This part joins the ball nut of a linear stage to its table and passes on 2,260 N of thrust either way. The datum is the screw's axis and the seat of the nut's flange; lengths run from there toward the motor.

- Nut: body 36 across and 50 long; flange with 6.6 holes on a 47 circle at 0, 45, 135, 180, 225 and 315° from horizontal. It must be able to shift about 0.15 before it is tightened.
- Table: its seat is 22 above the axis in a pocket 55.1 wide. M5 screws come down at lengths 27.5 and 57.5, ±22.5 across. A cross key, 4 x 4 x 20, lies at length 42.5, half in each part.
- Guide blocks leave 56 free across. The base is 27.5 below the axis.
- The end face, at length 63.5, is the carriage's stop.
- 600 a year.

Between the guide blocks 56 mm is free, so the block is 55 mm wide. It is 44 mm high and 63.5 mm long, milled from 6061-T6 and black anodised.

The bore is 36.3 mm, which gives the nut its 0.15 mm each way to find the screw's line. Four of the flange's six holes get M6 threads, 12 mm deep. Threads behind the two at the sides would have 1 mm of wall left, so those stay empty.

Thrust goes through the cross key and not through the M5 screws. The key's 16 mm of straight flank, 1.8 mm high after its chamfer, carries 2,260 / (16 x 1.8) = 78.5 MPa. Its slot is 2 mm deep and leaves 1.85 mm over the bore, the thinnest place in the part.

The four M5 threads are 12 mm deep and lie outside the bore. The bore is cut from the finished top and sides, so the nut sits true to the table.

The part in CadQuery (millimetres):

```python
"""Nut housing. The bore runs along z, the flange's face lies on z = 0, the table's side is +y."""

import math
import cadquery as cq

EDGE = 0.5  # chamfer on the two long top edges and lead-in of the bore at the flange
PITCH = {2.5: 0.45, 3: 0.5, 4: 0.7, 5: 0.8, 6: 1, 8: 1.25}
TAP_DRILL = {3: 2.5, 4: 3.3, 5: 4.2, 6: 5, 8: 6.8}
TABLE_L = 150
NUT_D = 36
FLANGE_FLATS = 44
FLANGE_PCD = 47
FLANGE_HOLES = [(FLANGE_PCD / 2 * math.cos(math.radians(a)), FLANGE_PCD / 2 * math.sin(math.radians(a))) for a in (0, 45, 135, 180, 225, 315)]
HOUSING_W, HOUSING_H = 55, FLANGE_FLATS  # passes between the guide blocks
HOUSING_FRONT, HOUSING_BACK = 12, TABLE_L / 2 + 0.5  # from the table's middle; the flange is too wide to pass between the guide blocks, and stands past the table's end
HOUSING_L = HOUSING_BACK - HOUSING_FRONT
HOUSING_XS, HOUSING_Y = (18, 48), 22.5
HOUSING_SCREWS = [(x, side * HOUSING_Y) for x in HOUSING_XS for side in (-1, 1)]
HOUSING_THREAD = 5
HOUSING_TAPPED = 12
HOUSING_BORE = NUT_D + 0.3  # the nut finds the screw's line before its flange is tightened
FLANGE_THREAD = 6
FLANGE_TAPPED = 12
BUTTON_HOLES, STOP_HOLES = FLANGE_HOLES[1:3], FLANGE_HOLES[4:6]
THRUST_KEY_X, THRUST_KEY_W, THRUST_KEY_L = sum(HOUSING_XS) / 2, 4, 20  # DIN 6885 A, across the joint of housing and table
THRUST_KEY_IN = THRUST_KEY_W / 2


def drilled_depth(d, tapped):
    """A blind tapped hole is drilled three pitches past its thread."""
    return tapped + 3 * PITCH[d]


housing = (
    cq.Workplane("XY")
    .rect(HOUSING_W, HOUSING_H)
    .extrude(-HOUSING_L)
    .edges("|Z and >Y")
    .chamfer(EDGE)
    .faces(">Z")
    .workplane(origin=(0, 0, 0))
    .hole(HOUSING_BORE)
    .faces(">Z")
    .edges("%CIRCLE")
    .chamfer(EDGE)
)
housing = (
    housing.faces(">Z")
    .workplane(origin=(0, 0, 0))
    .pushPoints(BUTTON_HOLES + STOP_HOLES)
    .cboreHole(TAP_DRILL[FLANGE_THREAD], FLANGE_THREAD, FLANGE_TAPPED, drilled_depth(FLANGE_THREAD, FLANGE_TAPPED))
)
housing = (
    housing.faces(">Y")
    .workplane(origin=(0, 0, -HOUSING_BACK))
    .pushPoints([(y, x) for x, y in HOUSING_SCREWS])
    .cboreHole(TAP_DRILL[HOUSING_THREAD], HOUSING_THREAD, HOUSING_TAPPED, drilled_depth(HOUSING_THREAD, HOUSING_TAPPED))
)
housing = (
    housing.faces(">Y")
    .workplane(origin=(0, 0, -HOUSING_BACK))
    .center(0, THRUST_KEY_X)
    .slot2D(THRUST_KEY_L, THRUST_KEY_W)
    .cutBlind(-THRUST_KEY_IN)
)

result = housing
```
